Two round holes in the front post of our fume hood are kept for gas valves that some customers add later. Until then each needs a cap, so 1,200 a year.

The holes are 44.4 mm in diameter, in 1.2 mm steel with about 0.08 mm of powder coat on each face. They are 100 mm apart, centre to centre, on a flat face 100 mm wide. The cap goes in from the front by hand and stays there when the post is wiped with detergent, thinned bleach or ethanol. It carries no load. The fitter who adds a valve must be able to take it out from the front with a small screwdriver, without scratching the paint. He can't reach behind the post.

Held and released from the front only, this has to be a snap fit whose catches let go again. I mould it in polypropylene, which stands the cleaning agents and bends without cracking.

The head is 50 mm across, so it covers the hole's edge by 2.8 mm all round. It is 1.8 mm thick with a sloped edge.

Four fingers, about 6 mm wide and 1 mm thick, reach 5 mm behind it. Each catch stands 0.35 mm outside the hole, which strains a finger by about 1.5 x 1 x 0.35/3.2² = 5% for a moment; polypropylene takes that. The catches begin 1.55 mm under the head, just beyond the coated sheet, and slope outward from there. So a firm pull bends the fingers in, where a square catch would lock.

A notch 6 mm wide and 0.7 mm high under the head's edge takes the screwdriver's tip.

The part in OpenSCAD (millimetres):

```openscad
// Blanking cap.

$fn = 96;

T = 1.2;  // all steel panels; every bend has an inside radius of one thickness
CATCH = T + 0.35;  // barbs catch this far under their flange, behind the sheet and its two coats
PORT_D = 44.4;
CAP_D = 50;
eps = 0.01;

// A round piece from its half section of [radius, z].
module turned(outline) {
    rotate_extrude() polygon(outline);
}

FINGER_GAP = 0.6;  // between a cap's fingers, as a share of its hole

module pry_notch(d) {
    depth = 0.7;
    draft = tan(5);
    w = 6 + 2 * eps * draft;
    h = 3 + 2 * eps * draft;
    inset = 2 * (depth + eps) * draft;
    translate([0, -d / 2, -eps])
        linear_extrude(height = depth + eps, scale = [(w - inset) / w, (h - inset) / h])
            square([w, h], center = true);
}

d = CAP_D;
hole = PORT_D;
grip = CATCH;

r = hole / 2 - 0.1;
tip = -grip - 3.5;
finger = [
    [r, eps], [r, -grip], [r + 0.45, -grip - 1.5], [r + 0.45, -grip - 1.8],
    [r - 0.2, tip], [r - 0.9, tip], [r - 1, 0], [r - 1, eps]
];

module fingers() {
    difference() {
        turned(finger);
        for (a = [0, 90])
            rotate([0, 0, a])
                translate([-d / 2, -FINGER_GAP * hole / 2, tip - eps])
                    cube([d, FINGER_GAP * hole, -tip + 3 * eps]);
    }
}

difference() {
    union() {
        turned([[0, 1.8], [d / 2 - 0.8, 1.8], [d / 2, 1.2], [d / 2, 0], [0, 0]]);
        fingers();
    }
    pry_notch(d);
}
```
